A 35 t rail cart has a flat deck made of several sheets. This one lies beside the deck's centre, where die cradles are set down. Measure y along the cart from its middle and x across from the centreline.

- It spans from y = 0 to 1,200 mm, and meets its neighbours over beams at both ends. At y = 0 these are a lift-out hatch, loose in an opening 1,900 wide with a 2 mm gap, and a deck strip on each side of it; only the strips are welded on.
- Supports: beam flanges 150 mm wide at y = 0, 600 and 1,200; upright stringers 12 thick at x = ±310, from beam to beam; girders 250 wide at x = ±1,050; side skirts with outer faces at ±1,242. It is welded to all of them.
- The deck must overhang the skirts slightly.
- Load: 343 kN on a footprint of 1,500 x 1,000 mm, and 1.25 times that in a proof test.
- Slings and hands pass over its edges.
- 60 a year.

The cradle presses with 343,000 / 1,500,000 = 0.23 N/mm², and the widest clear gap between beam flanges is 450 mm. Taken as a strip fixed at both flanges, 12 mm plate sees 161 MPa, and 201 in the proof test. S235 yields at 235. Plate of 10 mm would already see 232 under the rated load.

That suits the bay from y = 600 to 1,200. At y = 0 the sheet ends beside the loose hatch. The weld from below, along the flange's edge, holds it down but lets it tilt like a hinge, so a strip there would see 0.229 x 450² / 8 / 24 = 241 MPa, which is over yield. The stringers save it. Between them the plate also spans 608 mm crosswise, fixed at both sides. For equal sag in the middle, the lengthwise strip keeps 63% of the load: 151 MPa, and 188 in the proof test.

The sheet is 2,500 x 1,200 mm. The width gives an 8 mm lip over each skirt, which leaves room for a weld underneath. Both ends fall on the middle of a beam flange, so each seam has steel behind it.

It has no holes. Laser cutting gives straight edges for the butt welds, and a 0.5 mm chamfer all round takes off the sharpness for hands. For a taut sling the edge is still too sharp: it would need a radius of at least the sling's own thickness. Plate of 12 mm has room for 6 mm at most, above and below, and heavy slings are thicker than that. So the edge stays as it is, and corner protectors, rounded to suit the thickest sling in use, are delivered with the cart. They must go under every sling that is pulled tight over the edge, and the cart's manual says so.

CAD program (build123d, mm):

```python
"""Middle deck. The origin is the middle of the sheet, at y = 600 on the cart and halfway through the plate."""

from build123d import *

DECK_W = 2500
WHEELBASE = 3200
AXLE_Y = WHEELBASE / 2
DECK_T = 12
EDGE_BREAK = 0.5
RIB_PITCH = 600
FOOT_OFFSET = 285
LIFT_YS = (2 * RIB_PITCH, AXLE_Y - FOOT_OFFSET)
SEAM_Y = LIFT_YS[0]


def rims(plate):
    """The cut edges on both faces of a plate that lies in XY, but for its round holes."""
    levels = plate.edges().filter_by(lambda edge: not edge.is_closed).group_by(Axis.Z)
    return levels[0] + levels[-1]


with BuildPart() as deck:
    Box(DECK_W, SEAM_Y, DECK_T)
    chamfer(rims(deck), EDGE_BREAK)

result = deck.part
```
